The camera head of a patrol robot is tilted by a bronze worm wheel (module 1, 60 teeth, right hand, throated for a 16 mm worm) that needs its worm, which turns at 120 rpm in grease, must hold the head without power, and sees up to 24 N m at the wheel. Along the worm's axis, 38 mm from the wheel's and measured from the point nearest to it, one 10 × 26 × 8 bearing fills −29 to −21 and another 28 to 36, both in a single 26 mm bore; a belt pulley of 8 mm bore sits at 43.5 to 57.5 with an M3 set screw at 55, and a cover stands at 61.5. One per robot, 60 a year.

Holding without power decides the thread. A single start on a 16 mm pitch diameter has a lead angle of 3.6°, which locks at any friction above about 0.06. The thread is 24 mm long and 18 mm over its tips, so the worm slides in through the 26 mm bore.

Necks of 13 mm on both sides lie below the 13.5 mm root and let the tool run out. They end in shoulders that take the thrust to the bearings: 24 N m/30 mm = 800 N.

The 8 mm end carries the pulley, with a flat 0.5 mm deep under its set screw. At 24 N m and a breakaway efficiency of 0.29 it passes 1.4 N m, or 17 MPa in shear over the 7.5 mm left at the flat.

C45 is turned, hardened, ground and polished, since a smooth hard flank spares the bronze.

CAD program (FreeCAD, mm):

```python
"""Tilt worm."""

import math
import FreeCAD as App
import Part
from FreeCAD import Vector

LEAD_IN = 0.5
TIGHT = 0.01
WORM_MODULE = 1
WORM_D = 16
WORM_LENGTH = 24
WORM_PLAY = 0.025
WORM_LEAD = math.pi * WORM_MODULE
WORM_BEARING, WORM_NECK_D, WORM_SHOULDER = (10, 26, 8), 13, 21   # 6000
WORM_SPAN = WORM_SHOULDER + WORM_BEARING[2]
COUPLING_AT = WORM_SPAN + 0.3
BOX_X = 36
BELT_AT = 48
PULLEY_W = 7
PULLEY_FLANGE = 1
PULLEY_HUB = 5
PULLEY_BORE = 8


def outline(corners):
    """A face on the XZ plane through corners (radius, z)."""
    points = [Vector(r, 0, z) for r, z in corners]
    return Part.Face(Part.makePolygon(points + points[:1]))


def stepped(start, steps, edge=LEAD_IN):
    """(radius, z) along steps (diameter, end), with a chamfer on each outside corner."""
    line = []
    for k, (d, end) in enumerate(steps):
        r = d / 2
        first, last = (not 0 <= j < len(steps) or d - steps[j][0] > 2 * edge for j in (k - 1, k + 1))
        line += [(r - edge, start), (r, start + edge)] if first else [(r, start)]
        line += [(r, end - edge), (r - edge, end)] if last else [(r, end)]
        start = end
    return line


def half_section(outside):
    """The face to revolve about Z between a line (radius, z) and the axis."""
    return outline(outside + [(0, outside[-1][1]), (0, outside[0][1])])


WORM_TIP, WORM_ROOT = WORM_D / 2 + WORM_MODULE, WORM_D / 2 - 1.25 * WORM_MODULE
PULLEY_END = PULLEY_W / 2 + PULLEY_FLANGE + PULLEY_HUB
TILT_SHOULDER = BOX_X - WORM_BEARING[2]      # the bearing on this side ends flush with the 26 mm bore, close to the pulley
TILT_STUB = (TILT_SHOULDER, PULLEY_BORE, BELT_AT + PULLEY_END)
STUB_FLAT, WORM_JOURNAL = (0.5, 5.7), (WORM_BEARING[0] + TIGHT, COUPLING_AT - WORM_SHOULDER)   # depth and length; diameter and length


def worm_line(stub):
    (shoulder, d, end), (journal, length) = stub, WORM_JOURNAL
    return stepped(-COUPLING_AT, [(journal, -WORM_SHOULDER), (WORM_NECK_D, -WORM_LENGTH / 2), (2 * WORM_TIP, WORM_LENGTH / 2), (WORM_NECK_D, shoulder), (journal, shoulder + length), (d - 0.01, end)])


def worm_gap(r):
    """The width of the worm's groove at a radius."""
    return WORM_LEAD / 2 + WORM_PLAY + 2 * (r - WORM_D / 2) * math.tan(math.radians(20))


stub = TILT_STUB

(_, d, end), out = stub, WORM_TIP + 0.3
groove = outline([(r, s * worm_gap(r) / 2) for r, s in ((WORM_ROOT, -1), (out, -1), (out, 1), (WORM_ROOT, 1))])
helix = Part.Wire(Part.makeHelix(WORM_LEAD, WORM_LEAD, WORM_D / 2).Edges)
turn = helix.makePipeShell([groove.OuterWire], True, True)
turns = math.ceil(WORM_LENGTH / 2 / WORM_LEAD) + 1

shaft = half_section(worm_line(stub)).revolve(Vector(0, 0, 0), Vector(0, 0, 1), 360)
for k in range(-turns, turns):
    shaft = shaft.cut(turn.translated(Vector(0, 0, k * WORM_LEAD)))
flat_y = d / 2 - STUB_FLAT[0]
shaft = shaft.cut(Part.makeBox(2 * d, d - flat_y, STUB_FLAT[1], Vector(-d, flat_y, end - STUB_FLAT[1])))

result = shaft.removeSplitter()
Part.show(result)
```
